A robot vacuum feels its way along skirting boards and chair legs with a hard white front bumper. This part has to touch first, so that neither furniture nor bumper is marked.

Measured from the body's centre at floor level, nose toward -x:

- The bumper's face has a radius of 174.9 at this height.
- A groove runs round it from 20.45 to 26.55 above the floor, with its bottom at radius 174.
- The groove ends at x = -56.95 on both sides, with corners rounded to about 1.2.
- A dark window lies above it, from 28 up, and must stay clear.
- The robot weighs up to 4.25 kg and hits at 0.3 m/s, many times a day.
- The whole robot may grow by no more than 2 mm at the nose.
- Yearly need: 50,000.

Each hit brings 0.5 x 4.25 x 0.3² = 0.19 J, so the strip needs little thickness, but it must be soft and must not mark paint. EPDM rubber suits that in a non-marking grade, and stands up to years of light and floor cleaner. The usual grade is filled with carbon black, which can leave dark streaks on a white skirting board.

The section is 6 high and 2.3 thick. About 0.9 lies in the groove and 1.4 stands proud, so the strip meets a flat wall before the bumper does, up to about 75° off the nose. A wall nearer to alongside meets the bare bumper behind the groove's ends first, and there the part as drawn misses its need. The robot closes on such a wall at less than 0.3 x cos 75° = 0.08 m/s, but rubs along it at 0.3 x sin 75° = 0.29 m/s or more, which can mark both. Groove and strip must be carried on to x = -10 on both sides. The window, which reaches down to 21 above the floor between x = -52 and -35, must then end at 28 there too. The long outer edges are rounded to 0.7, which leaves no sharp lip above or below to catch on furniture. Ends cut off square would still have one: a sharp upright edge 1.4 proud of the bumper, which a chair leg could catch and peel as the robot turns. So the outer face slopes down to the bumper's face, at radius 174.9, over the last 5 mm of each end. The slope cuts through the rounding and leaves the long edges square over its last 2.5 mm, but there they stand less than 0.7 proud and run out to nothing.

It is moulded to its curve instead of cut from a straight extrusion. It then lies in the groove without pulling straight, and its ends have the groove's rounded corners. The mould parts at half height, and the plain section needs no slides. Glue holds the strip; the groove only places it.

The model, in CadQuery:

```python
"""Buffer strip."""

import cadquery as cq

BUFFER_LOW, BUFFER_TOP, BUFFER_END, BUFFER_IN, BUFFER_OUT = 20.5, 26.5, -57, 174, 176.3
END_SLOPE, BUMPER_FACE = 5, 174.9  # the slope's length along x, and the radius that it comes down to


def buffer_outline(by=0):
    length = BUFFER_END + by + 190
    height = BUFFER_TOP - BUFFER_LOW + 2 * by
    return (
        cq.Workplane("XY")
        .box(length, 400, height, centered=(False, True, False))
        .edges(">X and |Y")
        .fillet(1.2)
        .translate((-190, 0, BUFFER_LOW - by))
    )


def end_slopes():
    """A plan whose two sides are the slopes at the strip's ends, drawn out past them."""
    start = (BUFFER_OUT ** 2 - (BUFFER_END - END_SLOPE) ** 2) ** 0.5
    end = (BUMPER_FACE ** 2 - BUFFER_END ** 2) ** 0.5
    front, back = (end + (x - BUFFER_END) * (end - start) / END_SLOPE for x in (-200, 0))
    return cq.Workplane("XY").polyline([(-200, -front), (0, -back), (0, back), (-200, front)]).close()


ring = (
    cq.Workplane("XY", origin=(0, 0, BUFFER_LOW))
    .circle(BUFFER_OUT)
    .circle(BUFFER_IN)
    .extrude(BUFFER_TOP - BUFFER_LOW)
    .edges(cq.selectors.RadiusNthSelector(-1))
    .fillet(0.7)
)
curved = ring.intersect(buffer_outline(0.02))
buffer = curved.intersect(end_slopes().extrude(40))  # no upright edge is left to catch

result = buffer
```
